Design the still half of a sliding rotor control: it holds a ball bearing's outer ring while the inner ring spins at up to 8,000 rpm. The datum is the bearing's centre.

The bearing is 6 x 10 x 3 mm. Spinning parts of 7.4 mm diameter touch its inner ring above and below. A lever straddles your part and moves it up and down the shaft. The lever's cheeks are 15.2 mm apart inside, with pivots on the x axis at the bearing's mid-height. The pivot screws have 2 mm shoulders and an M1.6 thread 1.9 mm long. The lever tilts 7° about them, and its opening is 16.6 mm long across the pivots.

A stalled servo pushes up to 96 N through it, up or down. Flooded in pool water at times. Four per year.

Force comes in at two pivots and leaves through the bearing's outer ring, so a plain turned ring with two tapped holes does the job. I take 7075, because it holds an M1.6 thread well in a thin wall.

The outside is 15 mm, 0.1 mm less than the cheeks on each side. The seat is 10.02 mm, for retaining compound. That leaves a wall of 2.49 mm, so the 1.9 mm threads stop before they reach the bearing.

A lip 0.8 mm thick at the top pushes the bearing down. Upward force passes through the bond: 96 N on π x 10 x 3 = 94 mm² is 1.0 MPa. The lip's bore is 8.8 mm and clears the spinning parts by 0.7 mm.

The height of 4.6 mm puts the pivots at mid-height and leaves the seat open below, so that the ring goes over the bearing from above.

The model, in build123d:

```python
"""Slider ring. Stands still on the slider bearing, and hangs in the lever by two shoulder screws."""

from build123d import *

MOTOR_BEARING = (4, 8, 3)
SLIDER_BEARING = (6, 10, 3)
GRIP_BEARING = (4, 8, 3)
BOND_PLAY = 0.02  # all outer rings are held by retaining compound
MOTOR_SEAT_D, SLIDER_SEAT_D, GRIP_SEAT_D = (size[1] + BOND_PLAY for size in (MOTOR_BEARING, SLIDER_BEARING, GRIP_BEARING))
SMALL_PIVOT = (2, 2.2, 1.6, 1.9, 3.5, 1.5)
RING_D, RING_H, RING_LIP_D = 15, 4.6, 8.8
EDGE = 0.3  # chamfers and lead-ins of the small turned pieces
BELOW = (Align.CENTER, Align.CENTER, Align.MAX)

with BuildPart() as ring:
    Cylinder(RING_D / 2, RING_H)
    with Locations((0, 0, SLIDER_BEARING[2] / 2)):
        Cylinder(SLIDER_SEAT_D / 2, RING_H, align=BELOW, mode=Mode.SUBTRACT)
    chamfer(ring.edges().filter_by(GeomType.CIRCLE).filter_by(lambda e: abs(e.center().Z) > RING_H / 2 - 0.01), EDGE)
    Hole(RING_LIP_D / 2)
    with Locations(Plane.YZ):
        Hole(SMALL_PIVOT[2] / 2)

result = ring.part
```
